Please draw the pinion that takes the drive off a very small servo's motor. Measure from the motor's front face, Z up along the shaft.

The shaft is Ø1 and ends at Z 2.6, with a knurl of eight ridges, Ø1.06, from Z 0.8 to 1.5. The motor's boss ends at Z 0.6. Up to Z 1.0 the pinion stands in a bore 3.96 mm across its flats, which it mustn't touch.

It drives a nylon wheel 5.5 mm away, between Z 1.15 and 1.85: 46 teeth, module 0.2, pressure angle 22.5°, profile shift −0.75, tip R4.68. The reduction is 46:9. Stall torque is 1.5 mN·m, which after friction puts 1.6 N on a tooth; running speed is about 19,000 rpm, both ways. The air may be dry or damp, and the wheel swells with it. Teeth can be held to 0.02 mm. Yearly need: 500,000.

The ratio fixes nine teeth, and so few would be thin at the root. A profile shift of +0.45 thickens them. The tip is R1.18. The flanks run down to R0.83, just below the lowest contact with the wheel at R0.84, which leaves the wheel room to swell before it meets the root rounds.

At 1.6 N plain PA6 is enough; I estimate 28 MPa at the root with the load at the tip, against about 45 MPa yield. It is injection moulded.

The bore is 0.985 mm, a light press. The knurl carries the torque, because only about 0.25 mm of nylon lies between shaft and root and a hard press would strain it.

There is no room for a gate among the teeth. A hub of Ø2.8 × 0.3 mm at the lower end takes it on its rim, where a trace of the gate runs free in the bore. The teeth are 1.4 mm long and overlap the 0.7 mm wheel at both sides.

The model, in build123d:

```python
"""Motor pinion. z = 0 is the hub's lower face, which sits at Z 0.7 above the motor's front face."""

import math
from build123d import *

LEAD_IN = 0.1
PRESSURE_ANGLE, FLANK_STEPS = 22.5, 4
PINION_0 = (0.2, 9, 0.45, 1.18, 0.83)
PINION_HUB_D = 2.8
PINION_HUB_H = 0.3
PINION_FACE = 1.4
HUB_PRESS = 0.015  # of the pinion; the motor's knurl carries the torque
MOTOR_SHAFT_D = 1.0


def level(z):
    return Plane.XY.offset(z)


def polar(r, degrees):
    return r * math.cos(math.radians(degrees)), r * math.sin(math.radians(degrees))


def edges_at(part, z):
    return part.edges().filter_by(lambda e: abs(e.bounding_box().min.Z - z) < 1e-4 and abs(e.bounding_box().max.Z - z) < 1e-4)


def mouth_at(part, z, d):
    return edges_at(part, z).filter_by(GeomType.CIRCLE).filter_by(lambda e: abs(e.radius - d / 2) < 0.005)


def gear_outline(z, gear):
    """Involute teeth with full rounds at their roots, the first one on +X."""
    module, teeth, shift, tip, foot = gear
    alpha, step = math.radians(PRESSURE_ANGLE), 360 / teeth
    base = module * teeth / 2 * math.cos(alpha)
    at_base = (math.pi / 2 + 2 * shift * math.tan(alpha)) / teeth + math.tan(alpha) - alpha
    first, last = (math.acos(min(base / r, 1)) for r in (foot, tip))
    slopes = [first + (last - first) * k / FLANK_STEPS for k in range(FLANK_STEPS + 1)]
    flank = [(base / math.cos(slope), math.degrees(at_base - math.tan(slope) + slope)) for slope in slopes]  # radius, and half the tooth's angle there
    with BuildSketch(level(z)) as outline:
        with BuildLine():
            for middle in (k * step for k in range(teeth)):
                back, front, following = ([polar(r, centre + side * half) for r, half in flank] for centre, side in ((middle, -1), (middle, 1), (middle + step, -1)))
                Spline(*back)
                Line(back[-1], front[-1])
                Spline(*front)
                TangentArc(front[0], following[0], tangent=polar(-1, middle + flank[0][1] - math.degrees(first)))
        make_face()
    return outline.sketch


bore = MOTOR_SHAFT_D - HUB_PRESS
with BuildPart() as pinion:
    Cylinder(PINION_HUB_D / 2, PINION_HUB_H, align=(Align.CENTER, Align.CENTER, Align.MIN))
    extrude(gear_outline(PINION_HUB_H, PINION_0), PINION_FACE)
    Hole(bore / 2)
    chamfer(mouth_at(pinion, 0, bore), LEAD_IN)

result = pinion.part
```
